Three square rings, 870 mm over their outsides, make up the frame of a bench laboratory machine, and this part is one side of a ring. It meets the next side at 90° at each end, with centre lines crossing 425 mm from its middle. Uprights of 20 mm square aluminium tube stand on or under those crossings. In the worst place two cross members, also 20 mm square, end on its inner face 250 mm either side of the middle and press down with 175 N each. Alcohol may splash it. It may weigh 0.4 kg at most, and 220 are needed a year.

The uprights are 20 mm square, so I use the same section, 20 x 20 x 2 mm aluminium 6061 tube, and every corner closes flush. It weighs 0.31 kg; in steel it would be 0.9 kg.

Taken as simply supported, the rail sees 175 N x 175 mm = 31 N m between the loads. At its weakest section, the vent hole, that gives about 50 MPa, well within what the alloy bears, even beside the cross members' welds.

Both ends are sawn at 45°. Four equal pieces then make a ring with no open tube ends for alcohol to enter, and one saw setting serves all 220. Once welded, the ring is closed, and hot air would blow out through the last bead. A 3 mm hole in the middle of the underside lets it escape, and faces away from splashes. The hole is drilled in a jig, and the welded frame is coated.

The part in CadQuery (millimetres):

```python
"""Rail."""

import cadquery as cq

WIDTH = 870
TUBE, TUBE_WALL, TUBE_R, VENT = 20, 2, 4, 3  # wall, and vent holes for welding
FACE = WIDTH / 2
CORNER = FACE - TUBE / 2


def square_tube(length):
    """Lies along x; its mitres make it longer on the -y side."""
    bore = TUBE - 2 * TUBE_WALL
    outer = cq.Workplane("YZ").rect(TUBE, TUBE).extrude(length / 2 + TUBE, both=True).edges("|X").fillet(TUBE_R)
    inner = (
        cq.Workplane("YZ")
        .rect(bore, bore)
        .extrude(length / 2 + TUBE, both=True)
        .edges("|X")
        .fillet(TUBE_R - TUBE_WALL)
    )
    long, short = (length + TUBE) / 2, (length - TUBE) / 2
    mitred = (
        cq.Workplane("XY")
        .polyline([(-long, -TUBE / 2), (long, -TUBE / 2), (short, TUBE / 2), (-short, TUBE / 2)])
        .close()
        .extrude(TUBE, both=True)
    )
    return outer.cut(inner).intersect(mitred)


vent = cq.Workplane("XY", origin=(0, 0, -TUBE / 2)).circle(VENT / 2).extrude(2 * TUBE_WALL)

result = square_tube(2 * CORNER).cut(vent)
```
